- Foot of a floor-standing robot arm, round its turning motor. 200 a year.
- Datum: turning axis at the floor, x rearward, y to the service side, z up.
- Reducer on top: seat at z 248, flange 245, spigot 200 × 14, fourteen M10 on a 222 circle.
- Motor plate from below: seat z 204, pilot 200, M8 at radius 114, at 0, ±60 and ±120°; its gear must run true to the reducer. Motor down to z 8, corners 138 out.
- Connector plate 156 × 170 at x 196, centre z 98.
- Service hatch, plate 132 × 104, at y 192, centre z 64.
- Cover under the bell, sunk in the sole: 345 across its flats, corners at radius 199, 5 thick on a gasket squeezed to 1, four M4 on a 382 circle.
- Stop finger, 30 thick: seat at y 154, two M8 at z 150 and 180; pushed sideways at z 311 by 12.9 kN, in a runaway 42.
- Loads: tilt 3210 N·m, turning 1690 N·m.
- Lock pin 10 at radius 131, 30°; grease nipple M10 × 1.
- Floor: M16 anchors, within a 480 square.
- IP54, 0 to 45 °C.

The base must surround a motor, hold two seats true to each other and take a heavy side blow. A cored sand casting in ductile iron does this in one piece: a bell with 12 mm walls, 194 mm in radius at the foot and drawn in towards the reducer.

Reducer and motor plate share one 200 mm bore through a 44 mm deep ring. Deck, bore and lower ledge are cut in one set-up, so the gear centres don't depend on turning the casting over.

Four corner feet, 20 mm thick, take two anchors each. With four anchors pulling about 333 mm from the far edge, tilt asks 3210 / (4 × 0.333) = 2.4 kN of each.

The stop finger stands in a slot 31 mm wide and 111 high, in a boss 86 wide. The slot's flanks take the blow, and the two M8 only hold the finger in. Connector box and hatch pad are cast on, with flat milled faces for their gaskets.

CAD program (CadQuery, mm):

```python
"""Base."""

import math
import cadquery as cq

DRAFT = 1.5
BLEND = 3
SEAL_LEAD = 1  # lead-in of a bore that an O-ring slides into
PITCH = {3: 0.5, 4: 0.7, 5: 0.8, 6: 1, 8: 1.25, 10: 1.5, 12: 1.75, 16: 2}
TAP_DRILL = {3: 2.5, 4: 3.3, 5: 4.2, 6: 5, 8: 6.8, 10: 8.5, 12: 10.2, 16: 14}
POINT = 0.3  # height of a drill's point over its diameter


def sin(degrees):
    return math.sin(math.radians(degrees))


def cos(degrees):
    return math.cos(math.radians(degrees))


def tan(degrees):
    return math.tan(math.radians(degrees))


def polar(r, angle, centre=(0, 0)):
    return (centre[0] + r * cos(angle), centre[1] + r * sin(angle))


def ring(circle, count, start=0, centre=(0, 0)):
    return [polar(circle / 2, start + 360 * k / count, centre) for k in range(count)]


def corners(x, y):
    return [(x, y), (-x, y), (-x, -y), (x, -y)]


class Bolts:
    def __init__(self, size, length, spots, depth):
        self.size, self.length, self.spots, self.depth = size, length, spots, depth


SLOPE = tan(DRAFT)
J1_SPIGOT = 200
J1_CASE = Bolts(10, 55, ring(222, 14, 90), 18)
PLUG = 10
PLUG_PITCH = 1
FINGER = [(154, 135), (192, 135), (192, 232), (144, 301), (138, 301), (138, 319), (124, 319), (124, 275), (154, 222)]  # y and z
FINGER_THICK = 30
FINGER_PLAY = 1
FINGER_BOLTS = Bolts(8, 50, [(0, 150), (0, 180)], 14)
FINGER_BOSS, FINGER_BOSS_Z, FINGER_SLOT_Z = 86, (118, 215), (124, 235)  # width of the boss; heights of the boss and of its slot
BELL = [(194, 0), (192.5, 50), (177, 146), (140, 240)]  # radius and height: a straight foot, then an arc
BELL_FLAT, BELL_WALL = 179, 12
DECK_R, DECK_Z, LEDGE_Z, LEDGE_R = 121, 248, 204, 127  # the reducer's seat above, the motor plate's below
FOOT_EDGE, FOOT_FROM, FOOT_THICK, FOOT_CHAMFER, FOOT_CORNER = 184, 66, 20, 16, 8
ANCHOR_D, ANCHORS = 18, [*corners(163, 135), *corners(135, 163)]  # for M16
DOWEL_D, DOWEL_DEEP, DOWELS = 10, 12, [(-148, -148), (148, 148)]  # H7
INLET, INLET_BOSS, INLET_WAY = (156, 51, 226), 28, 6  # the J1 grease nipple on the far side: radius, angle and height; width of its boss; passage
SIDE_Y, SIDE_Z, SIDE_PAD = FINGER[1][0], 64, (144, 120)  # a hatch on the far side, to the J1 motor's plugs and the drains
SIDE_WINDOW = (100, 72)
SIDE_BOLTS = Bolts(5, 12, [*corners(58, 44), (0, 44), (0, -44)], 9)
SOLE_COVER = 345
SOLE_COVER_R = 199
SOLE_RECESS = 6.5
SOLE_BOLTS = Bolts(4, 12, ring(382, 4, 45), 8)
LUG_X, LUG_W, LUG_R = -176, 52, 18
BOX_X, BOX_W, BOX_TOP = 196, 172, 186
BOX_Z, WINDOW = 98, (124, 138)
PANEL_BOLTS = Bolts(5, 12, [*corners(70, 77), (0, 77), (0, -77), (70, 16), (-70, 16)], 9)
J1_PLATE = Bolts(8, 30, [polar(114, a) for a in (0, 60, 120, 240, 300)], 16)
FIXTURE_D = 6.6  # holes that hold a casting on the mill's table
BASE_FIXTURE = [J1_CASE.spots[k] for k in (2, 5, 9, 12)]
VENT_DEEP = 11
X, Y, Z = cq.Vector(1, 0, 0), cq.Vector(0, 1, 0), cq.Vector(0, 0, 1)


def face(origin, normal, x_dir=X):
    return cq.Plane(origin, x_dir, normal)


BASE_TOP, BASE_SOLE, BASE_LEDGE = face((0, 0, DECK_Z), Z), face((0, 0, 0), Z * -1), face((0, 0, LEDGE_Z), Z * -1)
BASE_REAR, BASE_SHOULDER = face((BOX_X, 0, BOX_Z), X, Y), face((0, 0, BELL[-1][1]), Z)
BASE_INLET = face((*polar(*INLET[:2]), INLET[2]), cq.Vector(*polar(1, INLET[1]), 0), Z)
BASE_SIDE, FINGER_BACK, FINGER_SEAT = (face((0, y, z), Y, X * -1) for y, z in ((SIDE_Y, SIDE_Z), (SIDE_Y, 0), (FINGER[0][0], 0)))
BASE_RECESS = face((0, 0, SOLE_RECESS), Z * -1)
J1_PIN = 10
J1_ZERO = polar(131, 30)
J1_ZERO_DEEP = 12


def turn(points):
    """Revolves an outline of radii and heights about the Z axis."""
    return cq.Workplane("XZ").polyline(points).close().revolve(360, (0, 0, 0), (0, 1, 0))


def pad(on, size, height, radius, centre=(0, 0)):
    """A block with rounded corners; a negative height goes into the face."""
    block = cq.Workplane(on).center(*centre).rect(*size).extrude(height)
    return block.edges(cq.selectors.ParallelDirSelector(on.zDir)).fillet(radius)


def arm(reach, width, radius, height, draft):
    """A drafted block that stands on the ground, from the axis out to its reach along x."""
    sketch = cq.Sketch().push([(reach / 2, 0)]).rect(abs(reach), width).reset().vertices().fillet(radius)
    return cq.Workplane("XY").placeSketch(sketch).extrude(height, taper=draft)


def blend(part, radius=BLEND):
    """Rounds a casting's inside corners."""
    body = part.solids()
    solid = body.val()

    def hollow(edge):
        middle = edge.positionAt(0.5)
        sides = edge.ancestors(solid, "Face").Faces()
        a, b = (sides[k].normalAt(middle) for k in (0, -1))
        return a.dot(b) < 0.98 and solid.isInside(middle + (a - b).normalized() * 0.05)

    return body.edges().filter(hollow).fillet(radius)


def holes(on, spots, points):
    """One revolved outline at each place."""
    tool = turn(points).val()
    return cq.Workplane(on).pushPoints(spots).eachpoint(lambda loc: tool.moved(loc), True)


def drill(on, spots, d, depth):
    return cq.Workplane(on).pushPoints(spots).circle(d / 2).extrude(-depth)


def ream(on, spots, d, depth):
    """Blind dowel holes, H7, drilled a little deeper."""
    core, deep = d / 2 - 0.1, depth + 0.5
    return holes(on, spots, [(0, 0), (d / 2, 0), (d / 2, -depth), (core, -depth), (core, -deep), (0, -deep - 2 * POINT * core)])


def tap(on, bolts):
    """Blind threads, drilled three pitches deeper."""
    core, deep = TAP_DRILL[bolts.size], bolts.depth + 3 * PITCH[bolts.size]
    return holes(on, bolts.spots, [(0, 0), (bolts.size / 2, 0), (bolts.size / 2, -bolts.depth), (core / 2, -bolts.depth), (core / 2, -deep), (0, -deep - POINT * core)])


def plug_hole(on):
    """The thread of a taper plug or a nipple in a cast face."""
    core, deep = PLUG - PLUG_PITCH, VENT_DEEP + 3 * PLUG_PITCH
    return holes(on, [(0, 0)], [(0, 1), (PLUG / 2, 1), (PLUG / 2, -VENT_DEEP), (core / 2, -VENT_DEEP), (core / 2, -deep), (0, -deep - POINT * core)])


def bell(inset, top):
    """The bell with its four flats, inset from the outside and cut off at top."""
    foot, start, middle, end = [(r - inset, z) for r, z in BELL]
    flats = cq.Workplane("XY").rect(2 * (BELL_FLAT - inset), 2 * (BELL_FLAT - inset)).extrude(top, taper=1)
    return (
        cq.Workplane("XZ")
        .moveTo(0, 0)
        .lineTo(*foot)
        .lineTo(*start)
        .threePointArc(middle, end)
        .lineTo(0, end[1])
        .close()
        .revolve(360, (0, 0, 0), (0, 1, 0))
        .intersect(flats)
    )


def side_pad():
    """Carries the side cover, and above it the J1 stop."""
    (wide, high), top = SIDE_PAD, FINGER_BOSS_Z[1]
    neck = high + (wide - FINGER_BOSS) / 2
    half = [(wide / 2 + SLOPE * high, 0), (wide / 2, high), (FINGER_BOSS / 2 + SLOPE * (top - neck), neck), (FINGER_BOSS / 2, top)]
    return (
        cq.Workplane(FINGER_BACK)
        .polyline([*half, *[(-x, z) for x, z in reversed(half)]])
        .close()
        .extrude(-SIDE_Y / 2)
        .edges("|Y")
        .edges(">Z")
        .fillet(12)
        .edges("|Y")
        .filter(lambda edge: high - 1 < edge.Center().z < neck + 1)
        .fillet(10)
    )


def base_blank():
    top = BELL[-1][1]
    points = [(FOOT_FROM, FOOT_FROM), (FOOT_EDGE, FOOT_FROM), (FOOT_EDGE, FOOT_EDGE - FOOT_CHAMFER), (FOOT_EDGE - FOOT_CHAMFER, FOOT_EDGE), (FOOT_FROM, FOOT_EDGE)]
    outline = cq.Wire.makePolygon([cq.Vector(x, y, 0) for x, y in points], close=True)
    foot = cq.Workplane("XY").placeSketch(cq.Sketch().face(outline).vertices().fillet(FOOT_CORNER)).extrude(FOOT_THICK, taper=DRAFT)

    base = bell(0, top).union(turn([(0, top), (DECK_R + 0.5, top), (DECK_R, DECK_Z), (0, DECK_Z)]))
    for angle in (0, 90, 180, 270):
        base = base.union(foot.rotate((0, 0, 0), (0, 0, 1), angle))
    base = base.union(arm(LUG_X, LUG_W, LUG_R, top, 1))  # front lug
    reach = INLET[0] + tan(1) * INLET[2]
    boss = arm(reach, INLET_BOSS + 2 * tan(1) * top, 10, top, 1)  # boss of the grease nipple
    base = base.union(boss.rotate((0, 0, 0), (0, 0, 1), INLET[1]))
    base = base.union(side_pad())
    box = arm(BOX_X + 20, BOX_W + 2 * SLOPE * BOX_TOP, 8, BOX_TOP, DRAFT)  # connector box
    base = base.union(box.cut(cq.Workplane(BASE_REAR).rect(500, 500).extrude(50)))
    return blend(base, 4)


def base_room():
    """Inside of the bell and the box."""
    behind = face((0, FINGER[0][0] - FINGER_BOLTS.depth, 0), Y, X * -1)
    return (
        bell(BELL_WALL, LEDGE_Z + 14)
        .cut(turn([(0, LEDGE_Z), (LEDGE_R, LEDGE_Z), (LEDGE_R + 4, DECK_Z), (0, DECK_Z)]))
        .faces(">Z")
        .edges()
        .fillet(BLEND)
        .union(pad(BASE_REAR, WINDOW, -BOX_X / 2, 10))
        .union(pad(BASE_SIDE, SIDE_WINDOW, -SIDE_Y / 2, 10))
        .cut(pad(behind, (FINGER_BOSS, DECK_Z), SIDE_Y / 2, 10, (0, FINGER_BOSS_Z[0] + DECK_Z / 2)))
    )


def sole_recess(grow):
    disc = cq.Workplane("XY").circle(SOLE_COVER_R + grow).extrude(SOLE_RECESS)
    return (
        cq.Workplane("XY")
        .rect(SOLE_COVER + 2 * grow, SOLE_COVER + 2 * grow)
        .extrude(SOLE_RECESS)
        .intersect(disc)
        .edges("|Z")
        .fillet(20)
    )


def finger_slot():
    low, high = FINGER_SLOT_Z
    return pad(FINGER_SEAT, (FINGER_THICK + FINGER_PLAY, high - low), SIDE_Y - FINGER[0][0], 9.5, (0, (low + high) / 2))


spigot, seat = J1_SPIGOT / 2, DECK_Z - LEDGE_Z

base = (
    base_blank()
    .cut(base_room())
    .cut(holes(BASE_TOP, [(0, 0)], [(0, 0), (spigot + SEAL_LEAD, 0), (spigot, -SEAL_LEAD), (spigot, -seat), (0, -seat)]))
    .cut(tap(BASE_TOP, J1_CASE))
    .cut(drill(BASE_TOP, BASE_FIXTURE, FIXTURE_D, seat))
    .cut(tap(BASE_LEDGE, J1_PLATE))
    .cut(tap(BASE_REAR, PANEL_BOLTS))
    .cut(sole_recess(1))
    .cut(tap(BASE_RECESS, SOLE_BOLTS))
    .cut(drill(BASE_SOLE, ANCHORS, ANCHOR_D, FOOT_THICK))
    .cut(ream(BASE_SOLE, DOWELS, DOWEL_D, DOWEL_DEEP))
    .cut(tap(BASE_SIDE, SIDE_BOLTS))
    .cut(finger_slot())
    .cut(drill(FINGER_SEAT, FINGER_BOLTS.spots, FINGER_BOLTS.size, FINGER_BOLTS.depth))
    .cut(ream(BASE_SHOULDER, [J1_ZERO], J1_PIN, J1_ZERO_DEEP))
    .cut(plug_hole(BASE_INLET))
    .cut(drill(BASE_INLET, [(0, 0)], INLET_WAY, INLET[0] - spigot + INLET_WAY))
)

result = base
```
